We need the operator-side wall of a flat bench case, 60 a year. Datum: middle of its inner face, x along the wall, z up.

The case is 175 wide outside. Base and deck lie 36.5 apart; each has M2 clearance holes at x = ±48.3, 2.5 outside the datum face. The two side walls butt against the inner face, centred at x = ±85, with an M2 thread in each end at z = 0.

One air regulator is mounted here at x = -59.5, z = 6.25. Its 16 mm square body stays inside. Its M12 nose is 7.2 long and has to carry a 2.2 mm ring nut outside. An operator turns its knob by hand.

No forming load reaches the wall; it only holds the case square. Dry indoor bench, and this is the face the customer sees.

The regulator settles the thickness: a 7.2 mm nose less its 2.2 mm nut leaves 5 mm. That also suits the edges, where an M2 thread in the middle of the thickness keeps 1.5 mm of metal on each side. So the wall is a 175 x 36.5 x 5 plate.

I mill it from aluminium plate and anodise it black. Bent sheet could not take threads in its edges.

Base and deck screw into four M2 threads, 5.5 mm deep, at x = ±48.3. At the corners the screws pass through this wall into the side walls. Their heads sit in counterbores 4.2 wide and 2.1 deep, so a 2 mm head lies just below the visible face, with 2.9 mm of plate under it.

The regulator's hole is 12.2 mm, a simple clearance on the M12 nose. The ring nut clamps the body's shoulder against the inside.

The part in CadQuery (millimetres):

```python
"""Near wall, lying on its inner face: the origin is the brief's datum and x runs along the wall, but y is up (the brief's z) and z points out of the case."""

import cadquery as cq

PITCH = {2: 0.4, 2.5: 0.45, 3: 0.5, 4: 0.7, 5: 0.8}  # ISO coarse
CLEAR = {2: 2.4, 2.5: 2.9, 3: 3.4, 5: 5.5}
RUN_OUT = 3  # pitches that a blind hole is drilled past its thread
CASE_W = 175
PLATE_T, WALL_T, WALL_H = 4, 5, 36.5
WALL_Z = PLATE_T + WALL_H / 2
WALL_X = (CASE_W - WALL_T) / 2
END_SCREW_X = 48.3
CASE_TAP = 5.5
HEAD_BORE, HEAD_DEEP = 4.2, 2.1
REG_X = -59.5
REG_Z = 28.5
REG_HOLE = 12.2

EDGE_HOLES = [(-END_SCREW_X, 0), (END_SCREW_X, 0)]
CORNER_SCREWS = [(-WALL_X, 0), (WALL_X, 0)]
NEAR_WALL_HOLES = [(REG_X, REG_Z - WALL_Z)]

wall = cq.Workplane("XY").box(CASE_W, WALL_H, WALL_T, centered=(True, True, False))

for side in ("<Y", ">Y"):
    wall = (
        wall.faces(side)
        .workplane(centerOption="CenterOfMass")
        .pushPoints(EDGE_HOLES)
        .cboreHole(2 - PITCH[2], 2, CASE_TAP, CASE_TAP + RUN_OUT * PITCH[2])
    )

wall = (
    wall.faces(">Z")
    .workplane(origin=(0, 0, WALL_T))
    .pushPoints(CORNER_SCREWS)
    .cboreHole(CLEAR[2], HEAD_BORE, HEAD_DEEP)
    .pushPoints(NEAR_WALL_HOLES)
    .hole(REG_HOLE)
)

result = wall
```
